In a driverless stacker that weighs its loads, this piece joins the lifting carriage's two roller plates and carries the fork plate through four load cells in front. From the centreline and the ground with the forks down, the cells, 70 mm across with M16 threads 23.5 mm deep, sit at ±235 mm, 165 and 445 mm high; the roller plates meet the back at ±177 to ±202 mm from 85 to 525 mm, a chain shelf lies between them at 200 to 225 mm, and a junction box there needs two M5 screws 120 mm apart at 450 mm. Each cell pulls or pushes with 17.5 kN and bears 4 kN downward, nine sensor leads pass to the front within ±50 mm and 280 to 375 mm high, and mast rails run 20 mm behind the piece; 300 a year.

The cells stand outside the roller plates, so the piece bends over their edges. From cell to roller plate is 33 mm. With about 123 mm of width working, a 19.05 mm plate takes 17.5 kN x 33 mm at about 78 MPa. It must also stay flat, since a bent seat would twist the cells and spoil the weighing. S355 plate does both under load and welds to the roller plates and shelf. But those welds, all behind, pull the overhanging seats back: half a degree is 0.6 mm across a cell's 70 mm foot. So after welding the four seats, 74 mm across, are milled into one plane. They are drawn 1 mm deep, the most that may come off; the 18.05 mm left there bends at about 86 MPa. The cells sink in by that 1 mm: M16 x 40 bolts then reach 22 mm into their 23.5 mm threads, and the fork plate's designer is asked to place it 1 mm nearer the mast.

The outline runs ±285 mm and from 110 to 500 mm high, so each cell's round foot lies fully on the plate. Holes of 17.5 mm take M16 bolts from behind; their 10 mm heads leave as much again to the rails.

A window of 220 x 130 mm with 25 mm corners lets all nine leads through. It lies between the roller plates and between the cell rows, where little force flows. The junction box has its two M5 threads just above. All of it is profile cut flat except the two threads: their 4.2 mm cores are too narrow to cut through 19.05 mm, so they are drilled and then tapped. Only the cell seats wait until after welding.

CAD program (OpenSCAD, mm):

```openscad
// Carriage plate, drawn lying down: x from the centreline, y the height above the ground with the forks down, z from the front face to the back.

$fn = 96;

T19 = 19.05;
CLEAR_16 = 17.5;
SIDES = [-1, 1];
FORK_Y = 235;
CELLS = [for (s = SIDES, y = [165, 445]) [s * FORK_Y, y]];
SEAT_D = 74;  // the cells' seats, milled into one plane after welding
SEAT_DEPTH = 1;
JUNCTION_AT = [0, 450];
eps = 0.01;

module oblong(x0, x1, y0, y1, r) {
    translate([x0 + r, y0 + r])
        offset(r = r)
            square([x1 - x0 - 2 * r, y1 - y0 - 2 * r]);
}

// Holes from the front face, z = 0, to a depth.
module holes(d, depth, points) {
    for (p = points)
        translate([p[0], p[1], -eps])
            cylinder(d = d, h = depth + eps);
}

difference() {
    linear_extrude(T19)
        difference() {
            oblong(-FORK_Y - 50, FORK_Y + 50, 110, 500, 20);
            oblong(-110, 110, 260, 390, 25);
        }
    holes(CLEAR_16, T19 + eps, CELLS);
    holes(SEAT_D, SEAT_DEPTH, CELLS);
    holes(5, T19 + eps, [for (s = SIDES) JUNCTION_AT + [s * 60, 0]]);
}
```
